- Keeps two ball strips from creeping out of the rear end of a small linear guide.
- Datum: the rail's middle plane and the balls' centre height.
- It is fixed to the moving table's end face: 19 mm wide, from 2.3 below the datum to 7.3 above, with M2.5 threads 3.8 above and 7 mm to each side. The table's channel is 10 mm wide and its roof 3.7 above.
- The fixed rail, 8 mm wide with its top 3.3 above, passes through as the table moves 10 mm.
- Each ball strip is 4.4 high and 0.6 thick, centred 4.5 mm from the middle, with a rib 2 mm thick.
- The housing's floor lies 2.7 below.
- Forces are only those of a creeping strip. Greased.
- 50 a year.

The strips stand just beside the rail, so the keeper must reach in behind them without touching it. A flat plate with a slot for the rail does that. The slot is 8.8 mm wide, which leaves 0.4 mm on each side of the rail, and its edge lies 4.4 mm from the middle. Each strip's rib reaches out to 5.5 mm, so 1.1 mm of it meets the plate. The slot's top is 0.4 mm above the rail.

Creeping strips push lightly, and 1 mm of stainless 304 sheet is stiff enough. It is laser-cut and tumbled, with no bends. The outline follows the table's end face, so nothing sticks out and the lower edge clears the housing by 0.4 mm. Two 2.9 mm holes take the M2.5 screws. The outer corners are rounded 0.5 mm.

The part in build123d (millimetres):

```python
"""Table keeper. x is up and y across; the brief's datum lies at x = 12.7, y = 10."""

import math
from build123d import *

CLEAR = {2: 2.4, 2.5: 2.9, 3: 3.4}  # ISO 273 medium
EDGE = 0.3  # radius of the slot's inner corners
GUIDE_AT = 10
RAIL_W = 8
TABLE_W, TABLE_FOOT, TABLE_ROOF, TABLE_TOP = 19, 10.4, 16.4, 20
TABLE_SCREW_H = 16.5
TABLE_SCREW_SPAN = 14
TABLE_SCREWS = [(TABLE_SCREW_H, GUIDE_AT + side * TABLE_SCREW_SPAN / 2) for side in (-1, 1)]
KEEPER_T, KEEPER_PLAY, KEEPER_R = 1, 0.4, 0.5  # thickness, play on each side of the rail, radius of the outer corners


def profile(points):
    """A face through (x, y) corners; a third number rounds that corner."""
    with BuildSketch() as flat:
        with BuildLine():
            radii = [p[2] if len(p) > 2 else 0 for p in points]
            corners = [Vector(*p[:2]) for p in points]
            ends = []
            for k, (corner, r) in enumerate(zip(corners, radii)):
                back, on = (corners[k - 1] - corner).normalized(), (corners[(k + 1) % len(corners)] - corner).normalized()
                cut = r / math.tan(math.radians(back.get_angle(on)) / 2)
                ends.append((corner + back * cut, corner + on * cut))
                if r:
                    TangentArc(*ends[-1], tangent=-back)
            for (_, start), (end, _) in zip(ends, ends[1:] + ends[:1]):
                if (end - start).length > 1e-6:
                    Line(start, end)
        make_face()
    return flat.sketch


near, far, half = GUIDE_AT - TABLE_W / 2, GUIDE_AT + TABLE_W / 2, RAIL_W / 2 + KEEPER_PLAY
with BuildPart() as keeper:
    extrude(profile([(TABLE_FOOT, near, KEEPER_R), (TABLE_TOP, near, KEEPER_R), (TABLE_TOP, far, KEEPER_R), (TABLE_FOOT, far, KEEPER_R), (TABLE_FOOT, GUIDE_AT + half),
                     (TABLE_ROOF, GUIDE_AT + half, EDGE), (TABLE_ROOF, GUIDE_AT - half, EDGE), (TABLE_FOOT, GUIDE_AT - half)]), amount=KEEPER_T, dir=(0, 0, 1))
    with Locations(*TABLE_SCREWS):
        Hole(CLEAR[2.5] / 2)

result = keeper.part
```
